- Holds two waffle packs, each 50.8 mm square and 4 mm thick, side by side under a pick nozzle and camera.
- Datum: centre of the underside; packs rest at Z = 11 ±0.05, level within 0.03 mm.
- Packs enter from the front (-Y) and come out by gloved finger. Side play 0.5 mm at most; nothing over 1 mm above them, nothing moving near the open chips.
- Column below: 30 mm round end; M3 threads at (0, ±10) with 7 mm of full thread; 3 mm pins at (±11, 0), 3 mm proud.
- Load: 10 N down anywhere on a pack.
- Must be earthed through the column's fixings; no glare.
- Room 125 x 60 mm; mass up to 200 g.
- Clean room air, isopropanol wipes.
- 100 needed yearly.

Two 51.1 mm nests give each pack 0.3 mm of play. With a 3 mm divider and 2.4 mm side ledges the plate is 110 mm wide; a 2.9 mm rear ledge makes it 54 mm deep. The ledges are 4 mm high, level with the packs. The front stays open, with a 20 mm finger cut-out in each nest.

It is milled from aluminium 6061-T6 bar, about 172 g, with both floors and all ledges cut in one set-up. The side ledges and divider stop about 17 mm before the rear ledge, so no cutter radius is left for a pack to ride on.

M3 x 16 countersunk screws sit 0.45 mm below the floor, and the divider is opened 6.4 mm over the front one and ends just ahead of the rear one. Underneath, a 3.02 mm hole and a 3.04 mm wide slot fit the pins and absorb spacing error. The finish is black anodising, with the screw and pin seats bare for earthing.

The model, in FreeCAD:

```python
"""Nest plate."""

import FreeCAD as App
import Part
from FreeCAD import Vector

PLATE_L, PLATE_W, PLATE_T = 110, 54, 11
PACK, PACK_PLAY = 50.8, 0.3  # standard 2 inch waffle pack
NEST = PACK + PACK_PLAY
LEDGE_H, LEDGE_L, DIVIDER_W = 4, 34, 3
FINGER_R = 10
NEST_X = (DIVIDER_W + NEST) / 2
FRONT_Y = -PLATE_W / 2
SIDE_LEDGE_W = (PLATE_L - DIVIDER_W) / 2 - NEST
UPPER_D = 3
UPPER_HEAD_D = 6
UPPER_HEAD_H = 1.7
UPPER_CLEAR_D, SEAT_D, HEAD_SINK = 3.4, 6.3, 0.45
SEAT_APEX = HEAD_SINK + UPPER_HEAD_H + UPPER_D / 2
SEAT_RIM = SEAT_APEX - UPPER_HEAD_D / 2
DIVIDER_GAP = 6.4
JOINT_Y = 10
JOINT_HOLES = [(0, -JOINT_Y), (0, JOINT_Y)]
PIN_X = 11
PIN_HOLES = [(-PIN_X, 0), (PIN_X, 0)]
SLIP_D, SLOT_W, SLOT_L, SLIP_DEPTH = 3.02, 3.04, 4, 4.5  # a hole and a slot in the underside, for the column's pins


def hole_and_slot():
    """Room for a pair of dowels in an underside; the slot takes up any error in their spacing."""
    hole = Part.makeCylinder(SLIP_D / 2, SLIP_DEPTH, Vector(*PIN_HOLES[0], 0))
    x, y = PIN_HOLES[1]
    r = SLOT_W / 2
    end = SLOT_L / 2
    flat = end - r
    a, b = Vector(x - flat, y - r, 0), Vector(x + flat, y - r, 0)
    c, d = Vector(x + flat, y + r, 0), Vector(x - flat, y + r, 0)
    outline = Part.Wire([
        Part.LineSegment(a, b).toShape(),
        Part.Arc(b, Vector(x + end, y, 0), c).toShape(),
        Part.LineSegment(c, d).toShape(),
        Part.Arc(d, Vector(x - end, y, 0), a).toShape(),
    ])
    slot = Part.Face(outline).extrude(Vector(0, 0, SLIP_DEPTH))
    return [hole, slot]


plate = Part.makeBox(PLATE_L, PLATE_W, PLATE_T, Vector(-PLATE_L / 2, FRONT_Y, 0))
for x in (-NEST_X, NEST_X):
    plate = plate.cut(Part.makeCylinder(FINGER_R, PLATE_T, Vector(x, FRONT_Y, 0)))

# Rear ledge, divider and side ledges; the divider is open over each screw
rear = Part.makeBox(PLATE_L, PLATE_W - NEST, LEDGE_H, Vector(-PLATE_L / 2, FRONT_Y + NEST, PLATE_T))
divider = Part.makeBox(DIVIDER_W, LEDGE_L, LEDGE_H, Vector(-DIVIDER_W / 2, FRONT_Y, PLATE_T))
for x, y in JOINT_HOLES:
    corner = Vector(x - DIVIDER_GAP / 2, y - DIVIDER_GAP / 2, PLATE_T)
    divider = divider.cut(Part.makeBox(DIVIDER_GAP, DIVIDER_GAP, LEDGE_H, corner))
sides = [
    Part.makeBox(SIDE_LEDGE_W, LEDGE_L, LEDGE_H, Vector(x, FRONT_Y, PLATE_T))
    for x in (-PLATE_L / 2, PLATE_L / 2 - SIDE_LEDGE_W)
]
plate = plate.multiFuse([rear] + divider.Solids + sides).removeSplitter()

# Sunk seats keep the screw heads under the packs
for x, y in JOINT_HOLES:
    plate = plate.cut(Part.makeCylinder(SEAT_D / 2, SEAT_RIM, Vector(x, y, PLATE_T - SEAT_RIM)))
    plate = plate.cut(Part.makeCone(0, UPPER_HEAD_D / 2, UPPER_HEAD_D / 2, Vector(x, y, PLATE_T - SEAT_APEX)))
    plate = plate.cut(Part.makeCylinder(UPPER_CLEAR_D / 2, PLATE_T, Vector(x, y, 0)))

for room in hole_and_slot():
    plate = plate.cut(room)

result = plate.removeSplitter()
Part.show(result)
```
